- Worked by hand, it stops a shower's overhead arm from turning in its upright sleeve, and frees it again.
- Distances count sideways from the arm's upright axis.
- The arm's foot has a groove floor at 8 mm with five drilled dimples, 4 mm across, with 118 degree points.
- The sleeve has an 8.6 mm clearance hole. A brass boss on it is tapped M8 from 14.5 mm to its face at 26 mm.
- A thumb handle stands across the outer end, centred at 32.25 mm: 5.5 mm thick, with a 3.4 mm spigot 8.7 mm long.
- The hand shower passes at 38.5 mm; stay inside that.
- Side load at the dimple: 310 N, from a 5 N push at the rain head's far rim.
- Wet room, in sight. 20,000 a year.

The screw must find a dimple by feel and hold it, so its tip is a 118 degree cone that fits the drilled points. It is blunted to 1.2 mm so that it can't bottom first.

It is turned from brass CW617N, polished and chrome plated. The M8 thread runs from the cone to 24 mm, with 9.5 mm engaged in the boss. The side load acts about 7 mm ahead of the boss's thread: 310 N × 7 mm on the 6.47 mm root gives 82 MPa.

A dimple is 1.2 mm deep and the pitch is 1.25 mm, so one turn frees the arm.

The head is 14 mm across and runs from 27 to 36.5 mm. It stays 1 mm off the boss, so the cone always seats first, and when tight is 2 mm inside the hand shower's path. The turn that frees the arm brings its end to 37.75 mm, still 0.75 mm inside. A head with the handle at its middle would end at 37.5 mm, and that turn would bring it to 38.75 mm, 0.25 mm into the path.

A blind 3.5 mm cross hole takes the handle's spigot, to be soldered, with 3.5 mm of metal left to the head's inner face and 2.5 mm to its outer face. A 5.6 mm spot face gives the handle's shoulder a flat seat.

The part in CadQuery (millimetres):

```python
"""Lock screw. z counts from the riser's axis."""

from math import radians, tan
import cadquery as cq

M8_D = 8
RELIEF = 3
PLAY = 0.1
LEAD = 0.5
LOCK_KNOB = (27, 36.5)  # one turn out, it still clears the hand shower's path at 38.5 mm
LOCK_D = 14
LOCK_PIN_D = 5.5
LOCK_PIN_BORE, LOCK_PIN_SEAT = 3.5, 6.2  # the pin's spigot leaves 3.5 mm to the head's inner face and 2.5 mm to its outer, and its shoulder stands on a spot face
LOCK_ROOT = 16
LOCK_RELIEF = 6.2
LOCK_PIN_FLOOR = -3
DIMPLE_D = 4
DRILL_POINT = 118


def slope(angle):
    return tan(radians(angle))


LOCK_CONE = [(r, LOCK_ROOT / 2 + (r - DIMPLE_D / 2) / slope(DRILL_POINT / 2)) for r in (0.6, M8_D / 2)]
LOCK_PIN_AT = 32.25
LOCK_PIN_HOLE = cq.Workplane("ZX", origin=(0, 0, LOCK_PIN_AT))

shank = (
    cq.Workplane("XZ")
    .polyline([
        (0, LOCK_CONE[0][1]),
        *LOCK_CONE,
        (M8_D / 2, LOCK_KNOB[0] - RELIEF),
        (LOCK_RELIEF / 2, LOCK_KNOB[0] - RELIEF),
        (LOCK_RELIEF / 2, LOCK_KNOB[0]),
        (0, LOCK_KNOB[0]),
    ])
    .close()
    .revolve(360, (0, 0, 0), (0, 1, 0))
)

knob = (
    cq.Workplane("XY", origin=(0, 0, LOCK_KNOB[0]))
    .circle(LOCK_D / 2)
    .extrude(LOCK_KNOB[1] - LOCK_KNOB[0])
    .faces("|Z")
    .edges()
    .chamfer(LEAD)
)

pin_bore = (
    LOCK_PIN_HOLE.workplane(offset=LOCK_PIN_FLOOR)
    .circle(LOCK_PIN_BORE / 2)
    .extrude(LOCK_PIN_SEAT - LOCK_PIN_FLOOR)
)
pin_seat = (
    LOCK_PIN_HOLE.workplane(offset=LOCK_PIN_SEAT)
    .circle((LOCK_PIN_D + PLAY) / 2)
    .extrude(LOCK_D - LOCK_PIN_SEAT)
)

result = shank.union(knob).cut(pin_bore).cut(pin_seat)
```
